In a small stack of electronics, a battery pouch lies above a radio board and must not touch what stands on it. Two identical supports carry it, one near each end. That makes 40 a year.

- Pouch: 22 mm long, 10 mm wide and 3 mm thick, wrapped in 0.1 mm tape. Datum: the middle of its rear end.
- Free places on the board for the supports: x = 0 to 3.5 mm and x = 15 to 18.7 mm, each 9.4 mm wide and centred under the pouch.
- From x = 18.9 mm, clipped pins stand 0.6 mm out of the board under the pouch. Keep at least 0.5 mm between them and its tape.
- Load while a screw above is tightened: up to 3 N downward on one support, and 5 N lengthwise on the two together. The height must not change under it.
- Both joints are made cold, by hand.

A hard spacer is needed here: foam would sink under the screwdriver and let the pouch down toward the pins. I take ABS sheet, which also insulates, with transfer tape laminated on both faces so that the pad sticks to board and pouch as it is laid in.

The height is 1.5 mm, which leaves 0.9 mm over the 0.6 mm pins. The pad is 3 mm long, short enough for both free places. At 9 mm wide it supports the pouch almost from side to side and stays 0.5 mm inside each edge. With 3 N on one pad the pressure is 3 / 27 = 0.11 MPa, little for ABS. The 5 N lengthwise shear the tape on both pads with 5 / 54 = 0.09 MPa.

The shape is a plain rectangle with 0.5 mm corner radii, so a small router mills it from the sheet in one pass. It must not be laser cut: ABS melts at the edge and gives off toxic fumes, hydrogen cyanide among them.

The part in OpenSCAD (millimetres):

```openscad
// Battery pad. The origin is the middle of its underside, with x along the pouch and z up;
// from the pouch's rear end, the two pads' middles lie at x = 1.7 and x = 17.

$fn = 96;

battery_pad = [3, 9, 1.5];

module cut_pad(length, width, thick, corner = 0.5) {
    linear_extrude(height = thick)
        offset(r = corner)
            square([length - 2 * corner, width - 2 * corner], center = true);
}

cut_pad(battery_pad[0], battery_pad[1], battery_pad[2]);
```
